This is the twelve-hour scale of a parking disc clock, read through a fan-shaped window between radii 17 and 32 mm. It turns on a hub's 7 mm spigot, 1 mm long, and its back lies on the hub's 13 mm flange, 0.8 mm thick, 1.7 mm behind the inner surface of the disc's face. A 0.15 mm steel spring ring, with three 1.6 mm holes on a 14.25 mm radius, must be fixed for good 1.2 mm behind the dial's back, so that its fingers press on the flange with 1.3 N. To lock the reading, a pointed pawl 2 mm wide enters the rim from outside, with its point 34.6 mm from the axis; it must centre every half hour and allow settings ten minutes apart. A fixed ring, 45.6 mm inside and 48 mm outside, stands 2.3 mm behind the face's inner surface, on a plate 4 mm behind that surface, and the dial should run at least 0.3 mm clear of all three. Up to 70 °C behind glass; 100,000 a year.

At 70 °C ordinary polystyrene is past its limit, so this thin disc is moulded in white ABS. With 1.1 mm of thickness it runs 0.6 mm clear on both faces.

Ten minutes are 5°, which gives 72 notches. They are 1.5 mm deep in a 72 mm rim, so their floors, at radius 34.5, stay outside the window. The tooth tips are rounded to let the pawl slide off them into a notch.

Twelve hour ticks, 9 mm long, and twelve half-hour ticks, 5.5 mm long, are sunk 0.2 mm. The longer ones end at radius 25 and leave 7 mm for figures. Each lines up with a notch. White ticks sunk in white hardly show, and without figures no time can be read, so the moulded dial is pad-printed in black: the ticks, and at the hour ticks the figures 1 to 12. These are 5 mm high and centred at radius 28.5, which leaves 1 mm to the ticks and about as much to the window's edge. The figures run anticlockwise seen from the front, because the dial turns clockwise, and their heads point to the axis, because the window lies below it. The dial is printed before the spring ring is fixed, in a nest that takes the bore and the three pillars, so that the ink meets the ticks; a soft pad reaches their floors.

Three pillars, 4 mm across and 1.2 high, carry the spring ring. Studs of 1.4 mm pass through its holes and are heat-staked to 2.8 mm heads, which needs no further parts. The heads end 3.55 mm behind the face's inner surface, inside the fixed ring and 0.45 mm clear of its plate. The pillars are cored by 2.2 mm dimples from the front, hidden inside the window's radius; one also takes the gate. The bore is 7.2 mm, a running fit.

The model, in FreeCAD:

```python
"""Dial. Its front is z = 0, 0.6 mm behind the inner surface of the disc's face, and +z points to the back."""

import math

import FreeCAD as App
import Part
from FreeCAD import Vector

ROOT_R = 0.3  # where the pillars meet the disc
PLAY = 0.2  # running fits, on the diameter
DIAL_D = 72
DIAL_T = 1.1
NOTCHES, NOTCH_DEPTH, POINT_R = 72, 1.5, 0.25  # one for every ten minutes; teeth and pawl have round points
TICK_R, TICK_W, TICK_DEPTH, TICK_LONG, TICK_SHORT, HOURS = 16, 1, 0.2, 9, 5.5, 12
PILLAR_D, PILLAR_H, DIMPLE_D = 4, 1.2, 2.2  # under the clip; cored from the face
STUD_D, STAKE_D, STAKE_H = 1.4, 2.8, 0.5  # heat-staked over the clip
HUB_D = 7
CLIP_D = 33
CLIP_T = 0.15
CLIP_AF = 24
FINGERS = 3
STUD_R = (CLIP_D + CLIP_AF) / 4


def polar(radius, angle, z=0):
    return Vector(radius * math.cos(math.radians(angle)), radius * math.sin(math.radians(angle)), z)


def at_fingers(z):
    """The places of the clip's fingers, at this height."""
    return [polar(STUD_R, k * 360 / FINGERS, z) for k in range(FINGERS)]


staked = True

radius = DIAL_D / 2

# Disc with a toothed rim for the pawl
points = [polar(radius if k % 2 else radius - NOTCH_DEPTH, k * 180 / NOTCHES) for k in range(2 * NOTCHES)]
dial = Part.Face(Part.makePolygon(points + points[:1])).extrude(Vector(0, 0, DIAL_T))
tips = [
    edge
    for edge in dial.Edges
    if all(math.hypot(v.X, v.Y) > radius - NOTCH_DEPTH / 2 for v in edge.Vertexes)
]
dial = dial.makeFillet(POINT_R, tips)
dial = dial.cut(Part.makeCylinder((HUB_D + PLAY) / 2, DIAL_T))

# Hour and half-hour ticks; they and the figures 1 to 12 are pad-printed black, which isn't modelled
for length, start in ((TICK_LONG, 0), (TICK_SHORT, 180 / HOURS)):
    tick = Part.makeBox(length, TICK_W, TICK_DEPTH, Vector(TICK_R, -TICK_W / 2, 0))
    ticks = [tick.rotated(Vector(0, 0, 0), Vector(0, 0, 1), start + k * 360 / HOURS) for k in range(HOURS)]
    dial = dial.cut(ticks)

# Pillars and studs for the clip
dial = dial.fuse([Part.makeCylinder(PILLAR_D / 2, PILLAR_H, place) for place in at_fingers(DIAL_T)])
roots = [
    edge
    for edge in dial.Edges
    if isinstance(edge.Curve, Part.Circle)
    and abs(edge.Curve.Center.z - DIAL_T) < 0.001
    and abs(edge.Curve.Radius - PILLAR_D / 2) < 0.001
]
dial = dial.makeFillet(ROOT_R, roots)
dial = dial.cut([Part.makeCylinder(DIMPLE_D / 2, DIAL_T, place) for place in at_fingers(0)])
dial = dial.fuse([Part.makeCylinder(STUD_D / 2, CLIP_T, place) for place in at_fingers(DIAL_T + PILLAR_H)])
top_d = STAKE_D if staked else STUD_D
top_h = STAKE_H * (STAKE_D / top_d) ** 2
dial = dial.fuse([Part.makeCylinder(top_d / 2, top_h, place) for place in at_fingers(DIAL_T + PILLAR_H + CLIP_T)])

result = dial.removeSplitter()
Part.show(result)
```
